Please design the outer shell of a robot's right hand, a mitten that waves and holds leaflets. The palm is a separate shell on the side toward the body. One a year.

Datum is the wrist axis, at the lower face of the arm. The hand's inner frame has a flat face 11 mm outward from the axis. Two M3 screws come through it from the palm side, 27 mm ahead of the axis and 32 mm behind it, both 13 mm down. The hand turns 60 degrees each way under the arm, and there must be a 2 mm seam between them.

A 7 mm black rubber strip fills the joint between palm and back; it should end 5 mm below the shell's upper rim, so that a white cuff shows. Visitors will shake this hand: allow a 100 N pull, shared by the two screws.

A hand has no straight faces to mill or bend, and a mould for one shell makes no sense. So this is sintered PA12 with a 2.5 mm wall, sanded and painted.

It starts 2 mm below the arm and ends 143 mm below it, closed at the fingertips and open at the wrist, where the frame goes in. Along the joint the edge stands 3.5 mm back from the parting line, which leaves room for half the strip. In the top 5 mm the shell runs on across the strip's width, to 0.1 mm from the palm's edge, and so forms the cuff.

Two 10 mm bosses reach in to the frame's flat face. Each has a 4 mm hole, 8 mm deep, for a heat-set M3 insert. A 100 N pull along the hand puts 50 N on each. An outward pull at the middle of the hand, 60 mm below the screws, is much harder on them: the shell tips over the bosses' upper edges, only 5 mm above the screws, so each insert takes 100 x 65 / 5 / 2 = 650 N. Round a 6 mm long insert that is about 9 MPa of shear. Each boss bends with 3 N m, or 3000 / 96 = 31 MPa, against some 45 MPa for sintered PA12. So the bosses hold, but they have only 1.4 times the strength they need, and mustn't get thinner. The wall at their feet doesn't hold. Taken as a flat plate, it bends there with 3000 / (2 x 3.14 x 5) = 95 N mm on each millimetre round a boss, or 6 x 95 / 2.5² = 92 MPa, twice what PA12 bears. It must be thickened on the inside to 5 mm, for 15 mm all round each boss but no nearer to the rim than 4 mm, where the frame needs its room. That brings it down to 6 x 95 / 5² = 23 MPa. No screw shows on the side that visitors see.

The part in CadQuery (millimetres):

```python
"""Right hand back."""

import math
import cadquery as cq

BOND = 0.1  # glue line
STRIPE = 7  # rubber strip between the covers of arms and hands
HAND_ROWS = ((-143, -50, -33, -6, 20, -41), (-134, -52, -21, -19, 30, -35), (-115, -48, -6, -33, 36, -24), (-90, -43, 8, -46, 39, -13), (-62, -43, 20, -53, 44, -2), (-35, -45, 30, -56, 49, 6), (-2, -41, 38, -57, 55, 13))
CUFF = 5  # the hand's stripe ends this far under its rim
WRIST_GAP = 2
HAND_SCREWS, BLOCK_HALF = [(-27, -13), (32, -13)], 11


def sin(a):
    return math.sin(math.radians(a))


def cos(a):
    return math.cos(math.radians(a))


def steps(a, b, count):
    return [a + (b - a) * k / count for k in range(count + 1)]


def batten(rows):
    """A fair curve through the rows of a table: a function of the first column that gives the others."""
    keys, values = [r[0] for r in rows], [r[1:] for r in rows]
    h = [b - a for a, b in zip(keys, keys[1:])]
    bend = [[0.0] * len(values[0]) for _ in rows]
    for _ in range(40):
        for i in range(1, len(rows) - 1):
            bend[i] = [(6 * ((c - b) / h[i] - (b - a) / h[i - 1]) - h[i - 1] * p - h[i] * q) / (2 * (h[i - 1] + h[i])) for a, b, c, p, q in zip(*values[i - 1:i + 2], bend[i - 1], bend[i + 1])]

    def at(key):
        i = min(max(sum(k <= key for k in keys) - 1, 0), len(h) - 1)
        t = (key - keys[i]) / h[i]
        return [a + (b - a) * t - h[i] ** 2 / 6 * t * (1 - t) * ((2 - t) * p + (1 + t) * q) for a, b, p, q in zip(values[i], values[i + 1], bend[i], bend[i + 1])]
    return at


def oval(a, n):
    """A point of the unit oval at a degrees from the front; n: 2 is an ellipse, more is fuller."""
    r = (abs(sin(a)) ** n + abs(cos(a)) ** n) ** (-1 / n)
    return r * sin(a), -r * cos(a)


def ring(z, x0, x1, y0, y1, n):
    points = [cq.Vector((x0 + x1 + (x1 - x0) * p) / 2, (y0 + y1 + (y1 - y0) * q) / 2, z) for p, q in (oval(a, n) for a in steps(-90, 255, 23))]
    return cq.Wire.assembleEdges([cq.Edge.makeSpline(points, periodic=True, parameters=list(range(25)))])


def limb(rows, n, wall=0, closed=(False, False)):
    """A solid along z through rows (z, x0, x1, y0, y1); with wall, the room inside it, which runs past an end that isn't closed."""
    rows = [list(r[:5]) for r in rows]
    if wall:
        near = [(rows[max(k - 1, 0)], rows[min(k + 1, len(rows) - 1)]) for k in range(len(rows))]
        rows = [[r[0], *(r[i] + wall * min(math.hypot(1, (b[i] - a[i]) / (b[0] - a[0])), 1.3) * (1 if i % 2 else -1) for i in range(1, 5))] for r, (a, b) in zip(rows, near)]
        rows[0][0] += wall if closed[0] else -1
        rows[-1][0] -= wall if closed[1] else -1
    run = [0]
    for a, b in zip(rows, rows[1:]):
        run.append(run[-1] + math.hypot(b[0] - a[0], max(abs(q - p) for p, q in zip(a[1:], b[1:]))))
    line = batten([(s, *r) for s, r in zip(run, rows)])
    rings = [ring(*line(s), n) for s in steps(0, run[-1], max(round(run[-1] / 18), 12))]
    return cq.Workplane(obj=cq.Solid.makeLoft(rings))


FAR = 600
COVER = 2.5


def band(rows, x0, x1):
    """All that lies from x0 to x1 beside the line between two covers."""
    line = batten([(r[0], r[5]) for r in rows])
    heights = steps(rows[0][0] - 2, rows[-1][0] + 2, 16)
    a, b = ([(line(z)[0] + x, z) for z in heights] for x in (x0, x1))
    return (
        cq.Workplane("XZ", origin=(0, -FAR / 2, 0))
        .spline(a)
        .lineTo(*b[-1])
        .spline(b[::-1])
        .close()
        .extrude(-FAR)
    )


def bosses(rows, d, x0, x1, points):
    """Bosses along x that end in the middle of a cover's wall."""
    return (
        cq.Workplane("YZ", origin=(x0, 0, 0))
        .pushPoints(points)
        .circle(d / 2)
        .extrude(x1 - x0)
        .intersect(limb(rows, 3, COVER / 2))
    )


def hand_shell():
    return limb(HAND_ROWS, 3).cut(limb(HAND_ROWS, 3, COVER, (True, False)))


def make_left_hand_back():
    below_cuff = (
        cq.Workplane("XY", origin=(0, 0, -WRIST_GAP - CUFF))
        .rect(2 * FAR, 2 * FAR)
        .extrude(-FAR)
    )
    screw_holes = (
        cq.Workplane("YZ")
        .pushPoints(HAND_SCREWS)
        .circle(4 / 2)
        .extrude(BLOCK_HALF + 8)
    )
    return (
        hand_shell()
        .intersect(band(HAND_ROWS, BOND - STRIPE / 2, 100))
        .cut(band(HAND_ROWS, -100, STRIPE / 2).intersect(below_cuff))
        .union(bosses(HAND_ROWS, 10, BLOCK_HALF, 100, HAND_SCREWS))
        .cut(screw_holes)
    )


result = make_left_hand_back().mirror("YZ")
```
